This hollow shaft carries the rotor of a linear stepper motor and passes up to 1.2 N m and 1,100 N, either way, between the rotor, its bearings and a plastic nut 20 mm long that is formed inside it. From the nut's middle, two toothed steel cores with a magnet ring between them reach 14 mm each way, with bores of 17.1 mm and a flat 8.05 mm from the axis to clock the cores; two bearings of 15 mm bore and 9 mm width start at 15 mm in front and 17 mm behind, and a housing opening of 13.5 mm lies from 26.9 to 29 mm behind. An 11 mm screw runs through it at up to 600 rpm relative speed, the shaft must not carry the axial magnet's flux, and 10,000 are needed a year.

A steel shaft would short the magnet, so this one is brass C360, which is non-magnetic and turns quickly. Both 15.01 mm journals and the 17 mm core seat are turned in one chucking, because the rotor is later ground true to the journals.

The seat leaves 0.05 mm a side for adhesive. A 19 mm collar stops the rear core and, on its other face, the rear bearing. A flat 8 mm from the axis clocks the cores.

The 11.6 mm bore clears the screw. Round the nut it opens to a recess 14 mm across and 20 mm long, whose shoulders trap the nut against thrust. Three 4 mm cross holes, 6 mm apart, go through both walls and give the nut's plastic six keys against turning. Through the holes about 61 mm² of wall remains, so 1,100 N gives 18 MPa.

A 13.2 mm nose fills the housing's opening with 0.15 mm to spare all round.

CAD program (CadQuery, mm):

```python
"""Rotor sleeve."""

import cadquery as cq

REAR_L = 12.5
STACK_L = 33
MIDDLE = REAR_L + STACK_L / 2
LEAD_IN = 0.3
REAR_SEAT = 3  # from the housing's rear face to the rear bearing
CORE_L = 12.5
MAGNET_T = 3
ROTOR_HALF = CORE_L + MAGNET_T / 2
BEARING_W = 9
CORE_CLEAR = 1  # between the front core and its bearing
REAR_SHOULDER = REAR_SEAT + BEARING_W - MIDDLE
FRONT_SHOULDER = ROTOR_HALF + CORE_CLEAR
SEAT_D = 17
SEAT_FLAT = 8  # from the axis
JOURNAL_D = 15.01  # m5, fine-turned
COLLAR_D = 19
SLEEVE_BORE = 11.6
NOSE_D, NOSE_L = 13.2, 2.2  # the brass ring in the rear opening
SLEEVE_REAR = 0.5 - MIDDLE
SLEEVE_FRONT = FRONT_SHOULDER + BEARING_W + LEAD_IN
NUT_D, NUT_L = 14, 20
KEY_D, KEY_PITCH, KEY_HOLES = 4, 6, 3  # cross holes, which the nut's plastic fills


def sleeve_profile():
    """Radius and z along the outside, from the front end to the rear."""
    journal, seat, collar, c, nose = JOURNAL_D / 2, SEAT_D / 2, COLLAR_D / 2, LEAD_IN, SLEEVE_REAR + NOSE_L
    return [(journal - c, SLEEVE_FRONT), (journal, SLEEVE_FRONT - c), (journal, FRONT_SHOULDER), (seat - c, FRONT_SHOULDER), (seat, FRONT_SHOULDER - c),
            (seat, -ROTOR_HALF), (collar, -ROTOR_HALF), (collar, REAR_SHOULDER),
            (journal, REAR_SHOULDER), (journal, nose + c), (journal - c, nose), (NOSE_D / 2, nose), (NOSE_D / 2, SLEEVE_REAR)]


bore = SLEEVE_BORE / 2
inside = [(bore, SLEEVE_REAR), (bore, -NUT_L / 2), (NUT_D / 2, -NUT_L / 2), (NUT_D / 2, NUT_L / 2), (bore, NUT_L / 2), (bore, SLEEVE_FRONT - LEAD_IN), (bore + LEAD_IN, SLEEVE_FRONT)]
flat = (
    cq.Workplane("XY", origin=(0, SEAT_FLAT, -ROTOR_HALF))
    .box(SEAT_D, SEAT_D, ROTOR_HALF + SLEEVE_FRONT, centered=(True, False, False))
)
keys = (
    cq.Workplane("XZ")
    .rarray(1, KEY_PITCH, 1, KEY_HOLES)
    .circle(KEY_D / 2)
    .extrude(COLLAR_D / 2, both=True)
)
sleeve = (
    cq.Workplane("XZ")
    .polyline(sleeve_profile() + inside)
    .close()
    .revolve(360, (0, 0, 0), (0, 1, 0))
    .cut(flat)
    .cut(keys)
)

result = sleeve
```
